- Closes the underside of a survey drone's body against splashes and dust. It carries no flight load.
- Datum: the body's axis and the seam plane, where it meets the upper skin. Between the arms the seam lies 216 from the axis.
- A metal deck, 340 across, is bonded inside, its underside 57.8 below the seam.
- Six arm sockets, 59.4 across, have their axes in the seam plane, every 60° from 30°. The skins hold them from 270 to 278 out, where a 62 shoulder begins.
- Tight on the deck, and to pass freely: two leg flanges, 52 across, at y ±144.5; four 7 mm hexagon standoffs; sixteen 8.4 rivet heads; four M3 screw heads.
- Clamped with the deck: four M3 bolts, two 6.35 antenna sockets, an M7 button.
- Openings: 32 at the centre, 22 for cables at x 84.
- Sun, rain, 45 °C. 60 a year.

The shell only has to keep its shape and keep water off, so it is a polycarbonate skin 1.2 thick, vacuum-formed in one piece and trimmed on a router. At 60 a year one forming tool is enough.

The flanks widen from about 176 at the floor to 216 at the seam over 59 of height, so the skin lifts off its tool. Each arm gets a half-round stub of 31 outside radius. That leaves a 59.6 bore round the 59.4 socket, room for a thin bond.

Whatever is pulled tight on the deck must not squeeze plastic, which would creep and let the joint go slack. So the holes are larger than the hardware: 56 round the leg flanges, 9.5 round standoffs and rivet heads, 7 round the M3 heads. Only the antennas, the button and the four M3 bolts clamp the skin, in close-fitting holes.

CAD program (CadQuery, mm):

```python
"""Lower shell. Belly up, as it is formed."""

import math
import cadquery as cq

M3_CLEAR = 3.4


def way(angle, rise=0):
    a, b = math.radians(angle), math.radians(rise)
    return cq.Vector(math.cos(a) * math.cos(b), math.sin(a) * math.cos(b), math.sin(b))


def ring(radius, count, first=0):
    return [(way(first + 360 * k / count) * radius).toTuple()[:2] for k in range(count)]


def corners(x, y):
    return [(x, y), (-x, y), (-x, -y), (x, -y)]


ARMS = [30, 90, 150, 210, 270, 330]
BELLY_Z = 314
SEAM_Z = 373
BELLY_R = 176
WAIST_R = 216
CUFF_X, STUB_X, STUB_R = 270, 278, 31
WALL = 1.2
LOWER = (SEAM_Z - BELLY_Z, BELLY_R, 14, 0.7)
SMA_HOLE = 6.5  # SMA bulkhead socket, 1/4-36
WHIPS = [(-80, -143), (80, 143)]
DECK_Z = BELLY_Z + WALL
FRAME_HEAD = 9.5
POST_R = 76
POSTS = ring(POST_R, 4, 45)
GROMMET_X, GROMMET_D, WELL_D = 84, 22, 32  # the well takes the slip ring and drains the bay
BUTTON_X = -158
BUTTON_HOLE = 7.2
BOARD_X = 122
BOARD_HOLES = corners(27, 45)
SKID_Y = 214
SKID_Z = 14
SPLAY = 13
LEG_SPAN = (DECK_Z - SKID_Z) / math.cos(math.radians(SPLAY))
LEG_Y = SKID_Y - LEG_SPAN * math.sin(math.radians(SPLAY))
LEG_BOLTS = corners(15, 14)
LEG_WELL = 56
FOOT_HOLES = [(LEG_Y + y, x) for x, y in LEG_BOLTS]  # out along an arm, and across it: the legs' screws under the arms at 90° and 270°, rivets under the other four
BACK_BOLTS = [(x, side * y) for side in (-1, 1) for x, y in ((131, 16), (139, 38))]


def handle(angle):
    """The length of a Bezier handle for an arc of that angle and radius 1."""
    return 4 / 3 * math.tan(math.radians(angle) / 4)


def stub_nets(high, rim_r, slope, fullness, wall, lead=28, reach=46, flare=1.4):
    """Control nets of the two flanks and the crest that run smoothly from a sixth of the rim to one round stub."""
    corner = way(30) * (rim_r - wall * math.tan(math.radians(slope) / 2)) + cq.Vector(0, 0, high - wall)
    rim, ratio = handle(60) * math.hypot(corner.x, corner.y), handle(90) / handle(45)
    shoulder = way(30, -slope) * (rim * math.tan(math.radians(lead)) / ratio)
    waist = [
        corner,
        corner + shoulder,
        way(30) * (WAIST_R - wall - 1) + cq.Vector(0, 0, fullness * (high - wall)),
        way(30) * (WAIST_R - wall),
    ]
    hollow = [
        p + way(-60) * reach + (waist[min(i + 1, 3)] - p) * (reach * ratio / rim * (1 - i / 3))
        for i, p in enumerate(waist)
    ]
    r, k = STUB_R - wall, handle(45)
    c = r * math.sqrt(0.5)
    cuff = [
        cq.Vector(CUFF_X, c, c),
        cq.Vector(CUFF_X, c + k * c, c - k * c),
        cq.Vector(CUFF_X, r, k * r),
        cq.Vector(CUFF_X, r, 0),
    ]
    flank = [waist, hollow, [cq.Vector(CUFF_X - 30, p.y * flare, p.z * flare) for p in cuff], cuff]
    ridge = [row[0] for row in flank]
    crest = [
        row[0] + (row[0] - row[1]) * ratio + (ridge[min(j + 1, 3)] - row[0]) * (rim / reach * (1 - j / 3))
        for j, row in enumerate(flank)
    ]
    flip = lambda p: cq.Vector(p.x, -p.y, p.z)
    return (
        flank,
        [[a, b, flip(b), flip(a)] for a, b in zip(ridge, crest)],
        [[flip(p) for p in row] for row in flank],
    )


def bezier_point(points, t):
    a, b, c, d = points
    s = 1 - t
    return a * s**3 + b * (3 * s * s * t) + c * (3 * s * t * t) + d * t**3


def section(nets, t):
    """The closed outline of an arm, from the waist at t = 0 to the cuff at t = 1."""
    left, crest, right = ([bezier_point(column, t) for column in zip(*net)] for net in nets)
    return cq.Wire.assembleEdges(
        [
            cq.Edge.makeBezier(left[::-1]),
            cq.Edge.makeBezier(crest),
            cq.Edge.makeBezier(right),
            cq.Edge.makeLine(right[3], left[3]),
        ]
    )


def star(half, wall, steps=24):
    """One half of the body as a solid on its seam, or with wall the room inside it."""
    nets = stub_nets(*half, wall)
    out = cq.Vector(STUB_X - CUFF_X, 0, 0)

    # One arm along X: its skin, then its straight stub
    loft = cq.Solid.makeLoft([section(nets, i / steps) for i in range(steps + 1)])
    skin = [f for f in loft.Faces() if f.geomType() == "BSPLINE" and f.Center().z > 1]
    stub = cq.Solid.extrudeLinear(cq.Face.makeFromWires(section(nets, 1)), out)
    sides = [f for f in stub.Faces() if f.Center().x > CUFF_X + 1 and f.Center().z > 1]

    # Its share of the outlines of the two flats
    p, q = nets[0][3][3], nets[2][3][3]
    rim = [cq.Edge.makeBezier(nets[1][0])]
    seam = [e for f in skin for e in f.Edges() if abs(e.Center().z) < 0.001]
    seam += [
        cq.Edge.makeLine(p, p + out),
        cq.Edge.makeLine(p + out, q + out),
        cq.Edge.makeLine(q + out, q),
    ]

    def all_round(shapes):
        return [s.rotate(cq.Vector(0, 0, 0), cq.Vector(0, 0, 1), a) for a in ARMS for s in shapes]

    flats = [cq.Face.makeFromWires(cq.Wire.assembleEdges(all_round(edges))) for edges in (seam, rim)]
    skin_and_flats = cq.Shell.makeShell(all_round(skin + sides) + flats)
    return cq.Workplane(obj=cq.Solid.makeSolid(skin_and_flats).fix())


def round_the_arms(spots, arms=ARMS):
    return [(way(a) * x + way(a + 90) * y).toTuple()[:2] for a in arms for x, y in spots]


def foot_rivets():
    return round_the_arms(FOOT_HOLES, [a for a in ARMS if a % 90])


def belly_holes():
    """(x, y, diameter in the belly). The belly stands clear of all that is drawn tight on the deck."""
    groups = [
        (FRAME_HEAD, POSTS),
        (FRAME_HEAD, foot_rivets()),
        (7, [(BOARD_X + x, y) for x, y in BOARD_HOLES]),
        (LEG_WELL, [(0, -LEG_Y), (0, LEG_Y)]),
        (M3_CLEAR, BACK_BOLTS),
        (SMA_HOLE, WHIPS),
        (BUTTON_HOLE, [(BUTTON_X, 0)]),
        (GROMMET_D, [(GROMMET_X, 0)]),
        (WELL_D, [(0, 0)]),
    ]
    return [(x, y, d) for d, spots in groups for x, y in spots]


shell = star(LOWER, 0).cut(star(LOWER, WALL), clean=False)

holes = cq.Workplane("XY", origin=(0, 0, LOWER[0]))
for x, y, d in belly_holes():
    holes = holes.moveTo(x, -y).circle(d / 2)

result = shell.cut(holes.extrude(-2 * WALL), clean=False)
```
